A robot's shoulder joint needs a solid end to its swing in both directions, and this part holds the two buffers that give it. Datum: the joint's axis, with x running out along the middle of a flat iron pad (x 116 to 203, y ±54 at its widest, 32 mm thick). Draw a radius at 46° on either side of x. Each polyurethane buffer, 40 x 63.5 x 25 mm thick, lies on the inner side of its radius, 114 to 154 mm out along it and 24.5 to 88 mm away from it, and is squeezed along its length. The lug that strikes it spans about 116 to 166 mm out, passes 7 mm above the pad, and follows the crushed buffer in to 62 mm from the radius. One buffer takes about 20 kN at the drive's peak, and an estimated 90 kN in a full-speed crash. Buffers must be replaceable on site. 400 a year.

The 90 kN has to pass from the buffer's end into the pad without bending anything. One block of S355, flame-cut from 30 mm plate and milled, holds both buffers.

Each buffer lies in a socket with a 6 mm floor, which leaves 1 mm under the passing lug. The wall behind it bears on 40 x 24 mm: 90,000 / 960 = 94 MPa, well below yield. Side walls hold only the last 22 mm of the buffer. From 66 mm inward the socket is closed; before that it is open to both sides, so that the lug can follow to 62 mm and the rubber can bulge.

Four M12 screws of class 10.9, with sunk heads, hold the block. Together they shear at about 210 kN. An M6 thread through each socket floor takes the buffer's one screw, so a buffer is changed with the block in place.

CAD program (CadQuery, mm):

```python
"""Stop block."""

import cadquery as cq

CLEAR = {3: 3.4, 4: 4.5, 5: 5.5, 6: 6.6, 8: 9, 10: 11, 12: 13.5, 16: 17.5, 20: 22}


def oblong(plane, side, x0, x1, y0, y1, r, height):
    """A pocket's body on a plane, with rounded corners; side -1 puts it at negative y."""
    return (
        plane.moveTo((x0 + x1) / 2, side * (y0 + y1) / 2)
        .rect(x1 - x0, y1 - y0)
        .extrude(height)
        .edges("|Z")
        .fillet(r)
    )


A2_BUFFER = (114, 154, 24.5, 88, 5)
A2_BUFFER_SCREW = (134, 78)
A2_BUFFER_ANGLE = 46  # the link arm's lug meets it 7 degrees before this, and has crushed it 8 degrees beyond

STOP_BLOCK = [(x, side * y) for side in (-1, 1) for x, y in [(203, 35), (138, 98), (98, 57), (114, 38)][::side]]
STOP_BLOCK_T, SOCKET_FLOOR, SOCKET_MOUTH = 30, 6, 66
BLOCK_SCREWS = [(x, side * y) for side in (1, -1) for x, y in ((165, 13), (189, 22))]

block = (
    cq.Workplane("XY")
    .polyline(STOP_BLOCK)
    .close()
    .extrude(STOP_BLOCK_T)
    .edges("|Z").edges(">>X[1]").fillet(20)
    .edges("|Z").edges(">X").fillet(10)
    .edges("|Z").edges(">Y or <Y").fillet(4)
    .edges("|Z").edges("<X").fillet(3)
    .faces(">Z")
    .workplane(origin=(0, 0, 0))
    .pushPoints(BLOCK_SCREWS)
    .cboreHole(CLEAR[12], 20, 13)
)

for side in (1, -1):
    seat = cq.Workplane("XY").transformed(rotate=(0, 0, -side * A2_BUFFER_ANGLE), offset=(0, 0, SOCKET_FLOOR))
    floor = oblong(seat, side, 90, 182, 14, SOCKET_MOUTH, 10, STOP_BLOCK_T - SOCKET_FLOOR)
    socket = oblong(seat, side, *A2_BUFFER, STOP_BLOCK_T - SOCKET_FLOOR)
    thread = seat.moveTo(A2_BUFFER_SCREW[0], side * A2_BUFFER_SCREW[1]).circle(6 / 2).extrude(-SOCKET_FLOOR - 2)
    block = block.cut(floor).cut(socket).cut(thread)

result = block
```
